Design the small gear between the two reduction stages of a pad drive in a window cleaning robot. Counting heights from the lower face of the acetal worm wheel that drives it, this wheel is 5 mm wide and has a hexagonal bore of 8 mm across flats; the driven gear has 62 teeth of module 0.6 and 20 degrees, runs from 7.2 to 11.7 mm and lies 24.1 mm away, including 0.1 mm of play. The pinion turns at about 240 rpm on a fixed 3 mm pin, in two pressed-in bronze bushes 5.02 mm across and 4 mm long, between end faces at -0.2 and 12.2 mm. It passes 0.3 N m, or 0.73 N m at the current limit, in grease, and 60,000 are needed a year.

The centre distance and the mating gear settle 18 teeth: 0.6 x (18 + 62) / 2 = 24.0 mm, plus the play. At the limit a tooth carries 0.73 N m / 5.4 mm = 135 N. On 4.5 mm of width that bends it at about 160 MPa, too much for plastic, so the pinion is steel. Sintering forms teeth and hexagon in one pressing at this volume, and the bore is ground afterwards.

- The hexagon is 8.06 mm across flats, a press fit of 0.06 mm in the wheel. Its corners measure 9.3 mm, the same as the root of the teeth, so the ends of the teeth form a shoulder for the wheel.
- The toothed length is 7 mm. It starts at the wheel and passes the gear on both sides.
- The whole is 12 mm long, with 0.2 mm free at each end.
- One 5 mm bore takes a bush at either end, which spreads the support as far as the length allows.

The model, in CadQuery:

```python
"""Pinion. The worm wheel's lower face, from which the brief counts heights, lies at z = 34."""

import math
import cadquery as cq

SPUR_M = 0.6
PINION_TEETH = 18
BACKLASH = 0.04
WORM_Z = 36.5
WHEEL_W = 5
WHEEL_HEX = 8
PINION_TOP = 46
PINION_HEX, PINION_BORE = WHEEL_HEX + 0.06, 5  # pressed into the wheel; H7 round two bushes


def teeth(plane, module, count, backlash):
    """An involute gear of 20 degrees with a tooth on +x."""
    pitch, angle = module * count / 2, math.radians(20)
    base, root, tip = pitch * math.cos(angle), pitch - 1.25 * module, pitch + module
    involute = lambda r: math.tan(a := math.acos(min(base / r, 1))) - a
    half = lambda r: (math.pi * module / 2 - backlash) / (2 * pitch) + involute(pitch) - involute(r)
    spot = lambda r, a: (r * math.cos(a), r * math.sin(a))
    low, step = max(base, root), 2 * math.pi / count
    mid = (low + tip) / 2
    outline = plane.moveTo(*spot(root, -half(low)))
    for a in (k * step for k in range(count)):
        if low > root:
            outline = outline.lineTo(*spot(low, a - half(low)))
        outline = (
            outline.threePointArc(spot(mid, a - half(mid)), spot(tip, a - half(tip)))
            .threePointArc(spot(tip, a), spot(tip, a + half(tip)))
            .threePointArc(spot(mid, a + half(mid)), spot(low, a + half(low)))
        )
        if low > root:
            outline = outline.lineTo(*spot(root, a + half(low)))
        outline = outline.threePointArc(spot(root, a + step / 2), spot(root, a + step - half(low)))
    return outline.close()


step = WORM_Z + WHEEL_W / 2
plane = cq.Workplane("XY", origin=(0, 0, step))
hexagon = plane.polygon(6, PINION_HEX / math.cos(math.pi / 6)).extrude(-WHEEL_W)
pinion = (
    teeth(plane, SPUR_M, PINION_TEETH, BACKLASH)
    .extrude(PINION_TOP - step)
    .union(hexagon)
    .faces(">Z")
    .workplane(origin=(0, 0, PINION_TOP))
    .hole(PINION_BORE)
)

result = pinion
```
